A small stand for a spray lance on the back of a robot. Datum is the top of the 10 mm aluminium plate it stands on, which has one 9 mm hole beneath it. The lance has a flat lug, 6 mm thick with a 6.6 mm hole, that lies against one upright side of the stand. The lug's hole should be 30 to 45 mm above the plate. The lance's body passes over the stand, and its underside is never nearer than 16 mm to the hole's axis. The operator sets both bearing and elevation by hand with ordinary keys, and they must then stay put. The lance weighs 260 g with its middle about 135 mm out, so reckon with 1 N m on bumps. Disinfectant drips on it. 80 a year.

Two screws give the two settings. One M8 from under the plate holds the stand, which turns on it for bearing. One M6 through the lug sets elevation. Both clamp by friction, and 1 N m is little for either.

I saw the stand from 20 mm square bar, because the lug needs a flat side and no milling is then required. The cross hole is tapped M6 right through, 38 mm up. The M8 thread below is 18 mm deep and its drill point ends about 24 mm up, so 11 mm of metal stays between them.

The top is 12 mm above the cross hole. Its corners are then 15.6 mm from that axis, just inside the 16 mm where the lance passes, so the lance can tilt without touching the stand.

Aluminium 6061 doesn't rust, and it is painted as well.

The part in OpenSCAD (millimetres):

```openscad
// Lance post.

$fn = 96;

LANCE_POST = 20;
LANCE_PIVOT = 38;
PITCH = 1.25;  // M8
eps = 0.01;


// A blind tapped hole that goes up from the origin: thread, tap drill and drill point.
module tapped(d, depth, pitch) {
    r = (d - pitch) / 2;
    deep = depth + 3 * pitch;
    rotate_extrude()
        polygon([[0, -eps], [d / 2, -eps], [d / 2, depth], [r, depth], [r, deep], [0, deep + 0.6 * r]]);
}


difference() {
    translate([-LANCE_POST / 2, -LANCE_POST / 2, 0])
        cube([LANCE_POST, LANCE_POST, LANCE_PIVOT + 12]);
    tapped(8, 18, PITCH);
    translate([0, 0, LANCE_PIVOT])
        rotate([90, 0, 0])
            cylinder(d = 6, h = LANCE_POST + 2 * eps, center = true);
}
```
